- Upper of two pieces that hold the folding blades of a 432 mm drone propeller; the lower one is a thicker bar.
- Datum: the rotor's axis. Blade pivots are 5 mm shoulder screws at x = ±34, with 9 mm heads on top of this part.
- A 22 mm post in the middle supports it. Four M3 screws on a 16 mm circle, at 45 degrees to the pivots, pass through into the motor.
- Blade roots are 20 mm across and turn underneath between 10 mm washers.
- At 6,600 rpm each blade pulls outward with 860 N, shared equally by the two pieces.
- Balance matters.
- 200 a year.

Each pivot hands this plate 430 N, straight along its length, so a flat strip in tension is enough. I cut it by laser from 2 mm 6061-T6.

The ends are round, 16 mm wide about the pivots. Beside the 5 mm hole there are (16 - 5) x 2 = 22 mm² left, so the stress is 20 MPa. The screw bears on 5 x 2 mm, which gives 43 MPa. The middle widens to 24 mm to cover the post and keep metal round the four 3.4 mm screw holes; straight tangents join it to the ends.

The pivot holes are reamed after cutting, since they set where the blades swing and must not let the screws rock. The outline is the same on both sides of the axis, so the strap adds no imbalance by its shape.

The part in build123d (millimetres):

```python
"""Hub strap."""

import math
from build123d import *

SHEET = 2
M3_FREE = 3.4
PROP_PCD = 16
PIVOT_X = 34
PIVOT_D = 5
BAR_W = 24
BAR_END = 16
CUT = Mode.SUBTRACT


def polar(r, angle):
    return r * math.cos(math.radians(angle)), r * math.sin(math.radians(angle))


def circle_of(pcd, count, start):
    return [polar(pcd / 2, start + 360 * k / count) for k in range(count)]


def holes(d, places):
    """Round holes in the sketch being drawn."""
    with Locations(*places):
        Circle(d / 2, mode=CUT)


PROP_BOLTS = circle_of(PROP_PCD, 4, 45)
PIVOTS = [(-PIVOT_X, 0), (PIVOT_X, 0)]


def bar_plan():
    """Round ends at the pivots, widening to the middle on common tangents."""
    end, middle = BAR_END / 2, BAR_W / 2
    lean = 90 - math.degrees(math.asin((middle - end) / PIVOT_X))
    (mx, my), (ex, ey) = polar(middle, lean), polar(end, lean)
    with BuildSketch() as sketch:
        with BuildLine():
            for s in (1, -1):
                ThreePointArc((-mx, s * my), (0, s * middle), (mx, s * my))
                ThreePointArc((s * (PIVOT_X + ex), ey), (s * (PIVOT_X + end), 0), (s * (PIVOT_X + ex), -ey))
                for t in (1, -1):
                    Line((s * mx, t * my), (s * (PIVOT_X + ex), t * ey))
        make_face()
    return sketch.sketch


with BuildPart() as strap:
    with BuildSketch():
        add(bar_plan())
        holes(M3_FREE, PROP_BOLTS)
        holes(PIVOT_D, PIVOTS)
    extrude(amount=SHEET)

result = strap.part
```
